Closing a drone's hollow arm from below, this part holds the rotor's drive and is also one of the craft's front legs, at 100,000 a year. From the rotor axis and the arm's rim (z 0, with the floor at -30.4), an 8 × 16 mm motor stands 9.45 mm toward the pivot with its front face at z 15.9, and two flanged bushes, 3 mm across and 2 mm long, have their running faces at z 5.2 and 15.1; the 0.3-module gears need that centre distance within 0.06 mm, and the motor needs cooling air and a way out for its leads. The arm's channel is 7.7 mm wide inside, with bosses for 1.4 mm screws at 22 and 63.9 mm toward the pivot (the farther one 1.1 mm nearer the body of the folded craft, where the rim has stepped up to z 3.4) and a barb at the pod's front between z 3.6 and 6.1, and the foot takes a rubber pad 0.5 mm thick.

The gears' centres decide the layout: motor socket and bearing tube stand side by side in one ABS moulding, so no joint between parts can shift them.

The socket is 12 mm tall and split. Two ribs toward the gear locate the motor, only 0.01 mm tight. Two ribs beside the split, 0.08 mm tight, crush and press it against them, so the axis shifts by 0.7 of any scatter in the can's diameter: 0.035 mm for a can 0.05 mm off size, which is over half of the 0.06 mm that the gears allow. The order for the motors must therefore hold the can to 8 ± 0.05 mm; the other 0.025 mm is left for the moulding, whose centres are to be measured on the first shots. The split also lets the leads out. The bearing tube is 4.9 mm across, seats a bush at each end and is braced by ribs.

A cup under the motor takes its tail, which reaches just below the rim. Three slots along the beam let air in, and openings beside and under the bearing tube let it out.

The leg is a hollow oval, 9 × 6.4 mm at the top and 6 × 4.6 at the foot, with a 0.9 mm wall. A window at the front snaps over the arm's barb, and two screws hold the beam.

The part in CadQuery (millimetres):

```python
"""Front right cover, drawn about the arm's pivot: X along the folded arm, Y away from the body, Z = 0 at the rim. The rotor axis is at x 81.4, y 9.4."""

import math
import cadquery as cq

THIN_WALL = 0.92
WALL = 1.0
DRAFT, DEEP_DRAFT = math.tan(math.radians(0.6)), math.tan(math.radians(1))
SHUT_DRAFT = math.tan(math.radians(3.2))  # of notches and windows, beside which the halves of a mould shut on each other
SIDES = (1, -1)
SMALL_CLEAR = 1.6
SMALL_WELL = 3.2
ARM = dict(z=30.4, length=81.4, offset=9.4, pod=19.6)
ROOT_ANGLE, ELBOW_R, BEAM_Y, BEAM_HALF, ARM_WALL = 38, 8.0, 8.3, 4.8, 0.95
ROOT_Z, ROOT_TOP, BEAM_EDGE, BEAM_TOP, BEVEL = 3.4, 10.6, 11.2, 13.4, 2.3
STEP = (21.5, 28.0)  # the beam deepens between these
STOP_REACH = 8.0
POD_R = 9.9
POD_HEEL = 6.4
LEDGE_Z = 7.2
POD_FRONT = -15
TAB_ANGLE = 48
BAND_R, BAND_SHIFT = 9.8, 1.1
CATCH_Z = (3.6, 6.1)
CATCH_WINDOW = (-4.95, -0.3)
LEG_TOP, LEG_FOOT = (6.15, 0.8, 3.2, 4.5), (6.4, 1.0, 2.3, 3.0)  # middle from the rotor shaft, and half axes
TUBE_RIBS = (52, -45)  # brace the bearing tube, and the leg against the wall of the pod
ARM_VENTS, ARM_VENT = (31, 40, 49), (7.0, 3.6)  # let air in for the motor
PAD_H = 0.5
MODULE = 0.3
PINION_TEETH = 10
GEAR_TEETH = 53
CENTRES = MODULE * (PINION_TEETH + GEAR_TEETH) / 2
MOTOR_D = 8.0
MOTOR_L = 16.0
MOTOR_FACE = -3.7
GEAR_HUB = -4.4
BUSH_D = 3.0
BUSH_FLANGE = (3.8, 0.35)
TUBE_D = 4.9
UPPER_BUSH_Z, LOWER_BUSH_Z = GEAR_HUB - 0.1, -14.4
SOCKET_H = 12.0
MOTOR_RIBS = [(45, 0.01), (135, 0.08)]  # pairs of ribs in a motor's socket: angle from the gear, and how far they stand into the can


def block(x0, x1, y0, y1, z0, z1, r=0.0, draft=DRAFT):
    """A rib, pad or pocket: its size at z1, drafted toward its root or mouth at z0."""

    def plan(grow):
        sketch = cq.Sketch().rect(abs(x1 - x0) + 2 * grow, abs(y1 - y0) + 2 * grow)
        return sketch.vertices().fillet(r + grow) if r else sketch

    root, end = plan(abs(z1 - z0) * draft), plan(0)
    return (
        cq.Workplane()
        .placeSketch(root, end.moved(cq.Location(cq.Vector(0, 0, z1 - z0))))
        .loft(ruled=True)
        .translate(((x0 + x1) / 2, (y0 + y1) / 2, z0))
    )


def box(x0, x1, y0, y1, z0, z1):
    return cq.Workplane().box(x1 - x0, y1 - y0, z1 - z0, centered=False).translate((x0, y0, z0))


def post(x, y, z0, z1, d, draft=DRAFT):
    """A boss or hole: d across at z1, drafted toward its root or mouth at z0."""
    height = abs(z1 - z0)
    base, up = cq.Vector(x, y, z0), cq.Vector(0, 0, math.copysign(1, z1 - z0))
    if draft:
        return cq.Workplane(obj=cq.Solid.makeCone(d / 2 + height * draft, d / 2, height, base, up))
    return cq.Workplane(obj=cq.Solid.makeCylinder(d / 2, height, base, up))


def lead_in(x, y, z, d, way, size=0.3):
    """The chamfer at the mouth of a bore that runs from z in the direction way."""
    base, up = cq.Vector(x, y, z - way * 0.1), cq.Vector(0, 0, way)
    return cq.Workplane(obj=cq.Solid.makeCone(d / 2 + size + 0.1, d / 2 - 0.1, size + 0.2, base, up))


def turned(body, angle):
    return body.rotate((0, 0, 0), (0, 0, 1), angle)


def at_rotor(body):
    return body.translate((ARM["length"], ARM["offset"], 0))


def beam_section(x, y, heading, edge, top, inset):
    half = BEAM_HALF - inset
    low, high, ridge = half + (ROOT_Z + 1) * DRAFT, half - (edge - ROOT_Z) * DRAFT, half - BEVEL + 0.6 * inset
    points = [(-low, -1), (low, -1), (high, edge - 0.7 * inset), (ridge, top - inset), (-ridge, top - inset), (-high, edge - 0.7 * inset)]
    c, s = math.cos(math.radians(heading)), math.sin(math.radians(heading))
    plane = cq.Plane(origin=(x, y, 0), xDir=(-s, c, 0), normal=(c, s, 0))
    return cq.Wire.makePolygon([plane.toWorldCoords(p) for p in points], close=True)


def beam_y(x):
    return BEAM_Y + (ARM["offset"] - BEAM_Y) * min(max((x - 17.5) / (ARM["length"] - 28 - 17.5), 0), 1)


def teardrop(z, r, heel):
    lean = math.asin((r - heel) / CENTRES)
    c, s = math.cos(lean), math.sin(lean)
    a, b = (-r * s, r * c), (-CENTRES - heel * s, heel * c)
    return (
        cq.Workplane(origin=(ARM["length"], ARM["offset"], z))
        .moveTo(a[0], -a[1])
        .threePointArc((r, 0), a)
        .lineTo(*b)
        .threePointArc((-CENTRES - heel, 0), (b[0], -b[1]))
        .close()
        .val()
    )


def arm_form(inset):
    """The arm's form from its root to its pod, moved inward by inset."""
    turn = math.radians(ROOT_ANGLE)
    end_x = BEAM_Y / math.tan(turn) + ELBOW_R * math.tan(turn / 2)
    rises = (0, 0, 0.1, 0.55, 1.2)
    elbow = []
    for k, rise in enumerate(rises):
        heading = ROOT_ANGLE * (1 - k / 4)
        h = math.radians(heading)
        elbow.append(beam_section(end_x - ELBOW_R * math.sin(h), BEAM_Y - ELBOW_R * (1 - math.cos(h)), heading, ROOT_TOP - 0.7 + rise * 0.6, ROOT_TOP + rise, inset))
    root = cq.Solid.makeLoft([beam_section(math.cos(turn), math.sin(turn), ROOT_ANGLE, ROOT_TOP - 0.7, ROOT_TOP, inset), elbow[0]], True)
    rows = [(17.5, BEAM_EDGE, BEAM_TOP), (ARM["length"] - 28, BEAM_EDGE, BEAM_TOP), (ARM["length"] - 10, ARM["pod"] - 4.6, ARM["pod"] - 2.2)]
    beam = cq.Solid.makeLoft([elbow[-1], *[beam_section(x, beam_y(x), 0, edge, top, inset) for x, edge, top in rows]], True)
    taper, top = 0.016, ARM["pod"] - inset
    pod = cq.Solid.makeLoft([teardrop(z, POD_R - inset - taper * z, POD_HEEL - inset - taper * z) for z in (-1, top)], True)
    return cq.Workplane(obj=root.fuse(cq.Solid.makeLoft(elbow), beam, pod))


def pod_band():
    """The band round the front of a pod, which ends in a ledge."""
    return at_rotor(turned(post(BAND_SHIFT, 0, 0, LEDGE_Z, 2 * BAND_R, 0.02), POD_FRONT))


def inside_tab():
    return at_rotor(turned(post(BAND_SHIFT, 0, LEDGE_Z + 1, THIN_WALL, 2 * (BAND_R - WALL - 0.04), DEEP_DRAFT), POD_FRONT))


def tab_sector(z0, z1, inset):
    """The part of the pod's wall that belongs to the cover."""
    half_angle = math.radians(TAB_ANGLE)
    plans = []
    for z in (z0, z1):
        tip = (inset + (z - LEDGE_Z) * SHUT_DRAFT) / math.sin(half_angle)
        reach = (14 - tip) * math.tan(half_angle)
        plans.append(cq.Wire.makePolygon([cq.Vector(tip, 0, z), cq.Vector(14, -reach, z), cq.Vector(14, reach, z)], close=True))
    return at_rotor(turned(cq.Workplane(obj=cq.Solid.makeLoft(plans, True)), POD_FRONT))


def tab_window():
    """The barb snaps into it, under the strap at the top of the cover's tab."""
    (y0, y1), (low, high) = CATCH_WINDOW, CATCH_Z
    window = block(y0, y1, low - 0.2, high + 0.03, 13, 8.2).val()
    return at_rotor(cq.Workplane(obj=window.moved(cq.Location(cq.Plane.named("YZ")))))


def cover_screws():
    """(x, y, z of the cover's underside)."""
    x = ARM["length"] - 22
    return [(17.5, BEAM_Y, ROOT_Z), (x, beam_y(x), 0)]


def leg_form(inset=0.0):
    ends = [(LEG_TOP, 0.3 + 2 * inset), (LEG_FOOT, PAD_H - ARM["z"] + inset)]
    rings = [
        cq.Wire.assembleEdges([cq.Edge.makeEllipse(b - inset, a - inset, cq.Vector(x, y, z), cq.Vector(0, 0, 1), cq.Vector(0, 1, 0))])
        for (x, y, a, b), z in ends
    ]
    return at_rotor(cq.Workplane(obj=cq.Solid.makeLoft(rings, True)))


def motor_place():
    """x and y of the motor, and the height of its tail."""
    return ARM["length"] - CENTRES, ARM["offset"], ARM["pod"] + MOTOR_FACE - MOTOR_L


def motor_bulge():
    """The cup under the motor's tail and its leads."""
    x, y, tail = motor_place()
    return post(x, y, 0.6, tail - 1.5, MOTOR_D + 1.9).union(block(x - 8, x, y - 2, y + 2, 0.6, tail - 1.5, 1.4))


def tube_ends():
    """The heights of the bearing tube's lower and upper end, on which the bushes' flanges sit."""
    return ARM["pod"] + LOWER_BUSH_Z + BUSH_FLANGE[1], ARM["pod"] + UPPER_BUSH_Z - BUSH_FLANGE[1]


def under_tube():
    """The room for the lower bush and the clip. Open to below, it also lets the motor's air out."""
    return at_rotor(post(0, 0, -0.4, tube_ends()[0], TUBE_D + 0.4, SHUT_DRAFT))


def arm_cover():
    """It carries the motor and both bushes of the rotor shaft, so that one moulding sets the gears' centres."""
    x, y, (low, high) = ARM["length"], ARM["offset"], tube_ends()
    motor_x, _, tail = motor_place()

    # a thin sheet along the arm's stepped rim
    rim = [(-20, ROOT_Z), (STEP[0], ROOT_Z), (STEP[1], 0), (120, 0)]
    top = [(120, THIN_WALL), (STEP[1] + THIN_WALL / 4, THIN_WALL), (STEP[0] + THIN_WALL / 4, ROOT_Z + THIN_WALL), (-20, ROOT_Z + THIN_WALL)]
    sheet = cq.Workplane("XZ").polyline(rim + top).close().extrude(40, both=True)
    cover = arm_form(ARM_WALL + 0.1).intersect(sheet)
    cover = cover.cut(turned(box(-9, STOP_REACH + 0.7, -9, 9, 0, 9), ROOT_ANGLE))

    tab = pod_band().intersect(tab_sector(-1, LEDGE_Z - 0.05, 0.1)).cut(inside_tab()).cut(tab_window())
    cover = (
        cover.union(tab)
        .union(motor_bulge())
        .union(post(motor_x, y, 0.5, tail + SOCKET_H, MOTOR_D + 2.15, DEEP_DRAFT))
        .union(post(x, y, 0.5, high, TUBE_D, DEEP_DRAFT))
        .union(block(x - 5, x - 2, y - 0.5, y + 0.5, 0.5, tail + SOCKET_H - 0.1))
        .union(leg_form())
        .cut(leg_form(0.9))
    )

    ribs = [turned(block(2, POD_R - ARM_WALL - 0.3, -0.45, 0.45, 0.5, LEDGE_Z + 2.2), angle) for angle in TUBE_RIBS]
    ribs += [turned(block(8, POD_R + 0.3, -0.4, 0.4, 0.5, LEDGE_Z - 0.3), TUBE_RIBS[1])]
    ribs += [block(-21.6, -CENTRES - 3, side * 1.5, side * 2.4, 0.5, 2.2) for side in SIDES]
    for rib in ribs:
        cover = cover.union(at_rotor(rib))

    # vents along the beam and beside the bearing tube
    for at in ARM_VENTS:
        middle = beam_y(at + 3)
        cover = cover.cut(block(at, at + ARM_VENT[0], middle - ARM_VENT[1] / 2, middle + ARM_VENT[1] / 2, -1, 2, 1.2, 0))
    for side in SIDES:
        cover = cover.cut(block(x - 4.5, x + 0.5, y + side * 4.2, y + side * 6.6, -1, 2, 0.8, 0))

    cover = cover.cut(post(motor_x, y, tail + SOCKET_H + 1, tail, MOTOR_D + 0.04))
    # the ribs toward the gear locate the motor; those beside the split press it against them
    for angle, grip in MOTOR_RIBS:
        crush = box(MOTOR_D / 2 - grip, MOTOR_D / 2 + 0.4, -1, 1, tail - 0.2, tail + SOCKET_H - 0.5).intersect(
            block(0, MOTOR_D, -0.12, 0.12, tail - 1, tail + SOCKET_H)
        )
        for side in SIDES:
            cover = cover.union(turned(crush, side * angle).translate((motor_x, y, 0)))
    cover = cover.cut(lead_in(motor_x, y, tail + SOCKET_H, MOTOR_D - 0.4, -1, 0.55))
    cover = cover.cut(block(motor_x - 7, motor_x + 2.5, y - 1, y + 1, tail + SOCKET_H + 1, tail - 0.6, 0.6))  # splits the socket and lets the leads out

    cover = cover.cut(under_tube()).cut(post(x, y, high, low, BUSH_D - 0.4))
    for z, way in ((low, 1), (high, -1)):
        cover = cover.cut(post(x, y, z - way, z + way * 1.8, BUSH_D - 0.04, 0)).cut(lead_in(x, y, z, BUSH_D, way, 0.15))

    for sx, sy, sz in cover_screws():
        cover = (
            cover.union(post(sx, sy, sz + 0.5, sz + 2.3, SMALL_WELL + 1.9))
            .cut(post(sx, sy, sz - 1, sz + 1.3, SMALL_WELL))
            .cut(post(sx, sy, sz, sz + 3, SMALL_CLEAR, 0))
        )
    return cover


result = arm_cover()
```
